- Holds the end of a fixed steel gear pin in a plastic servo case, and gives the gear on that pin a face to run against.
- Pin: 2 mm, ground, tolerance m6. It enters by 1.5 to 1.9 mm.
- Seat: a blind hole 3.56 mm across and 1.6 deep in a glass-filled plastic boss 5.8 mm across.
- Datum: the boss's end face. The gear's thrust plane is 0.3 mm out from it.
- Load: up to 145 N across the pin when the servo stalls. The fastest gear turns at about 3,800 rpm against the face, greased.
- -10 to 50 °C.
- Three places in each servo, 150,000 a year.

Set straight in the plastic, the pin would press on it with 145 N / (2 x 1.5 mm) = 48 MPa. A bush 3.6 mm across, gripped over 1.35 mm of its length, lowers that to 30 MPa. Brass turns quickly from bar and runs well against a greased gear.

The bush is 1.9 mm long. It bottoms in the 1.6 mm seat, so its own length puts the thrust face 0.3 mm proud, and the gear never rubs on the boss. The outside is 0.04 mm larger than the seat and is knurled to bite.

The bore is reamed to 2.01 mm, so the pin slides in by hand at assembly. Both ends have the same chamfers, 0.25 mm outside and 0.2 mm in the bore. The bush can go in either way round, which suits feeding 150,000 a year.

The part in CadQuery (millimetres):

```python
"""Pin bush. Alike at both ends. Origin: one of them.."""

import cadquery as cq

BUSH_D = 3.6  # mean diameter of the knurl, which is drawn plain
BUSH_L = 1.9
BUSH_BORE = 2.01
BUSH_LEAD, PIN_LEAD = 0.25, 0.2  # chamfers on the outside, and at the mouths of the bore

result = (
    cq.Workplane("XY")
    .circle(BUSH_D / 2)
    .extrude(BUSH_L)
    .edges("%CIRCLE")
    .chamfer(BUSH_LEAD)
    .faces(">Z")
    .workplane(origin=(0, 0, BUSH_L))
    .hole(BUSH_BORE)
    .edges(cq.selectors.RadiusNthSelector(0))
    .chamfer(PIN_LEAD)
)
```
